- Setting: a drill press's spindle housing (the quill) is thrown upward by a spring when the user lets go. This part softens its arrival.
- Datum: the quill's shoulder, 76 mm across. Above it the quill is 61.96 mm in diameter.
- At rest, the flat underside of the machine's head is 5 mm above the shoulder. The head's bore is 62 mm.
- Other parts meet metal to metal if the quill rises more than 3 mm past rest.
- Energy on arrival from full stroke: up to about 14 J.
- It travels with the quill and must stay on its shoulder. Oil and coolant reach it.
- Yearly need: 1,500.

Fourteen joules must be taken in less than 3 mm, many times a day, in oil. Nitrile rubber stands the oil and gives enough.

The part is a flat ring 5 mm thick, so it just fills the gap at rest. The loaded area lies between the head's 62 mm bore and the 76 mm shoulder: 1,517 mm². Stopping in 2 mm means an average of 14 / 0.002 = 7 kN, or 4.6 MPa on the rubber. I expect about 2 mm of squeeze, to be tested with the chosen hardness.

The bore is 60.5 mm. Stretched over the 61.96 mm quill it grips by 2.4 % and needs no glue or groove. The outside is 84 mm, 4 mm beyond the shoulder all round.

With two plain diameters and one thickness, it is stamped from 5 mm sheet and needs no mould.

The model, in CadQuery:

```python
"""Buffer ring."""

import cadquery as cq

BUFFER = (84, 5)
BUFFER_BORE = 60.5

result = (
    cq.Workplane("XY")
    .circle(BUFFER[0] / 2)
    .circle(BUFFER_BORE / 2)
    .extrude(BUFFER[1])
)
```
